Design a panel that closes a drone's side behind a wing-tilt mechanism and keeps spray and slipstream out of the body. Take the wing's pivot axis as datum, x aft and z up. The opening in the skin has corners at (-31, -70), (-31, 30), (30, 30), (104, 8), (134, -20) and (134, -70) mm, with 29 mm radii at the two corners on z 30. Only the upper skin follows the slope down to (134, -20): below the skins' joint, at z -3, the lower skin is cut straight up at x 134. The skins above and below it are taken off for service, one upward and one downward, and must pass the panel. The lower skin is pinned far aft, so its cut-out shifts about 0.09 mm a kelvin, up to 2 mm each way. The panel's outer face stands 142 mm from the body's middle; at the joint the skin's outside is 144 mm out at the opening's front edge and 164 mm at its aft edge. A 30 mm tube turns on the pivot axis; when a wing is fitted, it goes in through the panel with a 35 mm sleeve on its inner end. A fixed square beam, 43.8 mm across its flats with small rounded corners, runs through at 88 mm from the pivot, 20 degrees below the horizontal; its flats stand at 45 degrees to that line. Air pressure is about 7 N in all. Each aircraft has two, so forty a year are needed.

Nothing but air should load this panel, so 3 mm birch plywood, laser cut and painted, is stiff enough and needs no tool. It is bonded to the beam, the one neighbour that stays put when the skins come off.

The outline follows the opening, drawn in so that both skins slide past as they come off. Top, slope and bottom stand 2 mm inside it: 1 mm for a plastic strip on the panel's edge, and 1 mm clear. The upright edges stand 4 mm inside, at x -27 and x 130, because the lower skin shifts: with only 1 mm in front, some 11 K of cooling would press it on the panel. They leave 3 mm clear outside the strip, which becomes 1 to 5 mm as the skin shifts. The aft edge runs straight up to z -5, just under the joint; if it followed the upper skin's slope, a corner of about 18 by 16 mm would stay open there.

Flat plywood alone doesn't close the side: the skin flares away from it and would leave a slot up to 21 mm wide at the aft edge. So a 1 mm ABS strip, cut from sheet in lengths that meet at the corners, is bonded round the panel's edge and trimmed flush with the skins. At the joint it reaches 22 mm beyond the panel's face aft, tapering to 2 mm in front. It is a separate piece; the program draws only the plywood. The strip goes on after the tube's bearing outside the panel, whose clamping screw it would block. To loosen that screw later, the strip must be cut away there and replaced. The square hole leaves 0.15 mm for glue on each flat of the beam. Small round reliefs at its corners clear the beam's rounded corners, so the flats alone set the angle. About 9 mm of plywood remains under the hole at its lowest corner. Round the pivot a 38 mm hole leaves 4 mm about the turning tube, enough that neither a bent wing nor a slightly misplaced panel makes it rub. The 35 mm sleeve passes it with 1.5 mm all round.

CAD program (build123d, mm):

```python
"""Front cheek. Closes the body's side behind the wing-tilt mechanism.

Drawn flat in the aircraft's coordinates: x aft, y up (the brief's z), thickness along z. The pivot axis is at x -720, y 331.
"""

from build123d import *

BOND = 0.15
SEAM = 328  # height of the joint between fuselage and pod
PLY = 3
FLOOR_TOP = SEAM + PLY
PIVOTS = {"front": (-720, 0, 331), "rear": (525, 0, 438)}
BAY = {"front": [(-31, -70), (-31, 30), (30, 30), (104, 8), (134, -20), (134, -70)], "rear": [(-31, -110), (-31, 30), (18, 30), (108, -18), (108, -110)]}
SERVO_ANGLE = {"front": 20, "rear": 45}  # below the horizontal
SERVO_REACH = 88
BEAM_TUBE = 44.45
BEAM_CORNER = 3
BEAM = 43.8
BEAM_RELIEF = 0.4
EDGE_INSET = 2  # inside the opening: 1 for the plastic strip that is bonded round the edge, and 1 clear
POD_FLOAT = 2  # each way: the lower skin shifts with temperature


def profile(points, plane=Plane.XZ):
    """A face through points on a plane."""
    return Face(Wire.make_polygon([plane.from_local_coords(p) for p in points]))


def bay(station, bottom=None, gap=0.0):
    """The opening for a tilt drive in the body's side, about the pivot."""
    corners = [(x, z if bottom is None or 0 < k < len(BAY[station]) - 1 else bottom) for k, (x, z) in enumerate(BAY[station])]
    with BuildSketch() as shape:
        add(profile(corners[::-1], Plane.XY))
        fillet(shape.vertices().group_by(Axis.Y)[-1], 29)
        if gap:
            offset(amount=-gap, kind=Kind.INTERSECTION)
    return shape.sketch


def beam_section(station):
    """The tilt beam's place in a side view."""
    x, _, z = PIVOTS[station]
    return Pos(x, z) * Rot(0, 0, -SERVO_ANGLE[station]) * Pos(SERVO_REACH, 0) * Rot(0, 0, 45)


def beam_hole(play):
    """The beam's flats with so much play, and reliefs round its corners."""
    with BuildSketch() as hole:
        RectangleRounded(BEAM + play, BEAM + play, BEAM_CORNER)
        with GridLocations(BEAM_TUBE - 2 * BEAM_CORNER, BEAM_TUBE - 2 * BEAM_CORNER, 2, 2):
            Circle(BEAM_CORNER + BEAM_RELIEF)
    return hole.sketch


station = "front"

x, _, z = PIVOTS[station]
fore, aft = BAY[station][0][0], BAY[station][-1][0]
with BuildPart() as cheek:
    with BuildSketch():
        add(Pos(x, z) * bay(station, FLOOR_TOP - z - 1 if station == "rear" else None, EDGE_INSET))
        with Locations((x + aft, SEAM - EDGE_INSET)):  # fills the corner under the joint
            Rectangle(30, 40, align=(Align.MAX, Align.MAX))
        with Locations((x + (fore + aft) / 2, z)):  # keeps the upright edges clear of the lower skin as it shifts
            Rectangle(aft - fore - 2 * (EDGE_INSET + POD_FLOAT), 400, mode=Mode.INTERSECT)
        add(beam_section(station) * beam_hole(2 * BOND), mode=Mode.SUBTRACT)
        with Locations((x, z)):
            Circle(19, mode=Mode.SUBTRACT)
    extrude(amount=PLY)

result = cheek.part
```
